This toothed lever turns a gauge's small tip movement into pointer rotation. Datum: its arbor's axis. Angles are seen from the dial at zero pressure, starting from the line to the pinion.

- Pinion: 14 teeth, module 0.3, 20°, profile shift +0.3, 25.85 mm away. Ratio about 11.3.
- Arbor seat: 3.83 mm diameter, to be gripped.
- Link pivot: 1.6 mm shank, 7.2 mm out at 180°; pull under 1 N.
- Rising pressure swings the sector 26° anticlockwise.
- Before the link is connected to the tube, it must rest against a 4 mm column, centred 11.8 mm out at 41° clockwise, after turning 7° clockwise from zero.
- The effective tail length must be adjustable by hand after assembly, to set the span.
- It lies between plates 8 mm apart.
- 50,000 a year.

A ratio of 11.3 to a 14-tooth pinion means a 158-tooth wheel, but a 26° swing uses only a slice of it. I keep 23 teeth, 52° of rim, centred on the middle of the swing. That leaves 13° spare at each end, enough for the 7° rest position. A profile shift of -0.3 matches the pinion's.

The blank is stamped from 0.8 mm C260 brass with a plain rim, the 3.8 mm bore is reamed to grip the arbor, and the teeth are hobbed on that bore.

The arm is 4.5 mm wide, so its edge meets the column at the required 7°. The tail is a U-shaped loop, 1.8 mm wide, between hub and pivot eye; opening or closing it changes the tail's length. Even with 1 N on an 8 mm lever the loop sees 8 / 0.43 = 19 MPa, so it stays where it is bent.

CAD program (FreeCAD, mm):

```python
"""Sector."""

import FreeCAD as App
import Part
from FreeCAD import Vector
from math import acos, atan2, cos, degrees, pi, radians, sin, tan

SWEEP = 270
REST = 221  # the stop pin holds the pointer here, just above true zero
TUBE_R = 36
TUBE_ROOT = 255
TUBE_ARC = 255
CAP_LAP = 4
CAP_SCREW = 2.6
MODULE, PINION_TEETH, WHEEL_TEETH, SECTOR_TEETH, SHIFT, BACKLASH = 0.3, 14, 158, 23, 0.3, 0.02
CENTRES, MOVEMENT_ANGLE = 25.85, -45
OVERRUN = 30
STRIP = 0.8
SECTOR_HOLE = 3.8
SECTOR_HUB = 7
SECTOR_ARM = 4.5
FAN_FROM = 14
FAN_TO = 21
TAIL = 7.2
LOOP_W, LOOP_DEPTH, LOOP_WEB = 8, 5, 1.8
LINK_L = 21
EYE_D = 5
RIVET_HOLE = 1.7


def polar(radius, angle):
    return Vector(radius * cos(radians(angle)), radius * sin(radians(angle)), 0)


def bearing(way):
    return degrees(atan2(way.y, way.x))


def corner(a, b, opposite):
    """The angle of a triangle between sides a and b."""
    return degrees(acos((a * a + b * b - opposite * opposite) / (2 * a * b)))


TO_FULL_SCALE = REST - 90 + SWEEP / 2
TRAVEL = TO_FULL_SCALE + OVERRUN
TUBE_END = TUBE_ROOT - TUBE_ARC
CAP = polar(TUBE_R, TUBE_END) + polar(CAP_LAP, TUBE_END - 90)
TIP_PIN = CAP + polar(CAP_SCREW, TUBE_END - 90)
RATIO = WHEEL_TEETH / PINION_TEETH
SWING = TRAVEL / RATIO
FAN_HALF = SECTOR_TEETH * 180 / WHEEL_TEETH
ARBOR = polar(CENTRES, MOVEMENT_ANGLE)
SECTOR_ANGLE = MOVEMENT_ANGLE + 180 - SWING / 2
TAIL_ANGLE = bearing(TIP_PIN - ARBOR) - corner((TIP_PIN - ARBOR).Length, TAIL, LINK_L)


def tip_radius(teeth, shift):
    return MODULE * (teeth / 2 + 1 + shift)


def root_radius(teeth, shift):
    return tip_radius(teeth, shift) - 2.25 * MODULE


def line(a, b):
    return Part.LineSegment(a, b).toShape()


def arc(a, b, c):
    return Part.Arc(a, b, c).toShape()


def spline(points):
    curve = Part.BSplineCurve()
    curve.interpolate(points)
    return curve.toShape()


def plate(edges):
    return Part.Face(Part.Wire(edges)).extrude(Vector(0, 0, STRIP))


def tooth(teeth, shift):
    """One 20 degree involute tooth along +x."""
    pressure = radians(20)
    base, tip, sunk = MODULE * teeth / 2 * cos(pressure), tip_radius(teeth, shift), root_radius(teeth, shift) - MODULE / 10
    flank = []
    for k in range(5):
        radius = max(base, sunk) + (tip - max(base, sunk)) * k / 4
        roll = acos(base / radius)
        half = (pi / 2 + 2 * shift * tan(pressure) - BACKLASH / MODULE) / teeth + tan(pressure) - pressure - tan(roll) + roll
        flank.append(polar(radius, degrees(half)))
    other = [Vector(p.x, -p.y, 0) for p in reversed(flank)]
    foot = Vector(0 if base > sunk else sunk - MODULE, 0, 0)
    return plate([
        line(foot, flank[0]),
        spline(flank),
        arc(flank[-1], Vector(tip, 0, 0), other[0]),
        spline(other),
        line(other[-1], foot),
    ])


def sector_blank(radius):
    """The sector with a plain rim about +x; the loop in its tail is bent to set the span."""
    middle = TAIL + LOOP_WEB / 2 - LOOP_W / 2
    outer = LOOP_W / 2
    inner = outer - LOOP_WEB
    a, b = Vector(middle - outer, 0, 0), Vector(middle + outer, 0, 0)
    c, d = Vector(middle + inner, 0, 0), Vector(middle - inner, 0, 0)
    down = Vector(0, -LOOP_DEPTH, 0)
    loop = plate([
        line(a, a + down),
        arc(a + down, Vector(middle, -LOOP_DEPTH - outer, 0), b + down),
        line(b + down, b),
        line(b, c),
        line(c, c + down),
        arc(c + down, Vector(middle, -LOOP_DEPTH - inner, 0), d + down),
        line(d + down, d),
        line(d, a),
    ])
    hub = Part.makeCylinder(SECTOR_HUB / 2, STRIP)
    eye = Part.makeCylinder(EYE_D / 2, STRIP, Vector(TAIL, 0, 0))
    tail = loop.multiFuse([hub, eye])
    tail = tail.cut(Part.makeCylinder(RIVET_HOLE / 2, STRIP, Vector(TAIL, 0, 0)))

    side = [Vector(0, SECTOR_ARM / 2, 0), Vector(FAN_FROM, SECTOR_ARM / 2, 0), polar(FAN_TO, FAN_HALF), polar(radius, FAN_HALF)]
    other = [Vector(p.x, -p.y, 0) for p in reversed(side)]
    fan = plate([
        Part.makePolygon(other + side),
        arc(side[-1], Vector(radius, 0, 0), other[0]),
    ])
    blank = fan.fuse(tail.rotated(Vector(0, 0, 0), Vector(0, 0, 1), TAIL_ANGLE - SECTOR_ANGLE))
    return blank.cut(Part.makeCylinder(SECTOR_HOLE / 2, STRIP)).removeSplitter()


blank = sector_blank(root_radius(WHEEL_TEETH, -SHIFT))
one = tooth(WHEEL_TEETH, -SHIFT)
teeth = [
    one.rotated(Vector(0, 0, 0), Vector(0, 0, 1), 180 / WHEEL_TEETH - FAN_HALF + k * 360 / WHEEL_TEETH)
    for k in range(SECTOR_TEETH)
]

result = blank.multiFuse(teeth).removeSplitter()
Part.show(result)
```
